A bought wheel with a 44 mm bore and a core 28 wide has to run freely on a robot's fixed axle, outdoors, under bumps of 580 N at its middle plane. In mm outward from that plane, the axle holds two 15 x 32 x 9 bearings at -22 to -13 and at 14 to 23, the wheel's outer face has six M5 threads on a 70 circle, and a pressed-in cap with a 32 mm spigot, 3.8 long, and a 42 mm head closes the outer end. The yearly need is 200.

Both bearings and the wheel must share one axis, so this is a turned part, in 6061, anodised against the weather.

The barrel is 43.94 mm across and slides into the wheel's bore. A flange of 94 x 6 mm lies against the wheel's outer face and takes the six screws in 5.5 mm holes, with 9 mm of metal outside each. A cone behind the flange stiffens it.

The outer rings turn with the wheel, so they need a tight fit: their seats are 31.98 mm. Between them the bore narrows to 28 mm, which leaves a 2 mm shoulder for each ring. The bearings' centres are 36 mm apart, nearly even about the middle plane, so each takes about 290 N of the 580 N. The wall round them is 6 mm.

The outer seat runs on to 27, 4 mm past its bearing, and so also takes the cap's spigot.

The model, in FreeCAD:

```python
"""Front hub."""

import math
import FreeCAD as App
import Part
from FreeCAD import Vector

CLEAR = {3: 3.4, 4: 4.5, 5: 5.5, 8: 9}  # clearance holes, ISO 273 medium


def ring(radius, count, start=0):
    """Points spaced evenly on a circle."""
    return [(radius * math.cos(math.radians(start + 360 * k / count)), radius * math.sin(math.radians(start + 360 * k / count))) for k in range(count)]


B6002 = (15, 32, 9)
SEAT_TIGHT = 0.02
SPIDER_W = 28
SPIDER_SCREWS = ring(35, 6)
HUB_D, HUB_ENDS, HUB_FLANGE, HUB_BEARINGS = 44, (-22, 27), (94, 6), (-22, 14)


def spots(points, z=0):
    return [Vector(x, y, z) for x, y in points]


def section(points):
    """A closed outline on XZ; it is the (radius, height) half section of a round piece."""
    outline = [Vector(r, 0, z) for r, z in points]
    return Part.Face(Part.makePolygon(outline + outline[:1]))


def pierce(shape, d, places, depth=4):
    """Round holes, to a depth on both sides of each place."""
    return shape.cut([Part.makeCylinder(d / 2, 2 * depth, p - Vector(0, 0, depth)) for p in places])


SEAT_R = (B6002[1] - SEAT_TIGHT) / 2
SEAT_RELIEF_R = 14
HUB_R, FLANGE_AT = HUB_D / 2 - 0.03, SPIDER_W / 2
HUB_PROFILE = [
    (SEAT_R + 0.5, HUB_ENDS[0]), (HUB_R - 1, HUB_ENDS[0]), (HUB_R, HUB_ENDS[0] + 1), (HUB_R, FLANGE_AT), (HUB_FLANGE[0] / 2, FLANGE_AT),
    (HUB_FLANGE[0] / 2, FLANGE_AT + HUB_FLANGE[1] - 2), (HUB_FLANGE[0] / 2 - 2, FLANGE_AT + HUB_FLANGE[1]), (HUB_R + 6, FLANGE_AT + HUB_FLANGE[1]), (HUB_R, HUB_ENDS[1]),
    (SEAT_R + 0.5, HUB_ENDS[1]), (SEAT_R, HUB_ENDS[1] - 0.5), (SEAT_R, HUB_BEARINGS[1]), (SEAT_RELIEF_R, HUB_BEARINGS[1]),
    (SEAT_RELIEF_R, HUB_BEARINGS[0] + B6002[2]), (SEAT_R, HUB_BEARINGS[0] + B6002[2]), (SEAT_R, HUB_ENDS[0] + 0.5)]

hub = section(HUB_PROFILE).revolve(Vector(0, 0, 0), Vector(0, 0, 1), 360)
hub = pierce(hub, CLEAR[5], spots(SPIDER_SCREWS, FLANGE_AT), HUB_FLANGE[1])

result = hub
Part.show(result)
```
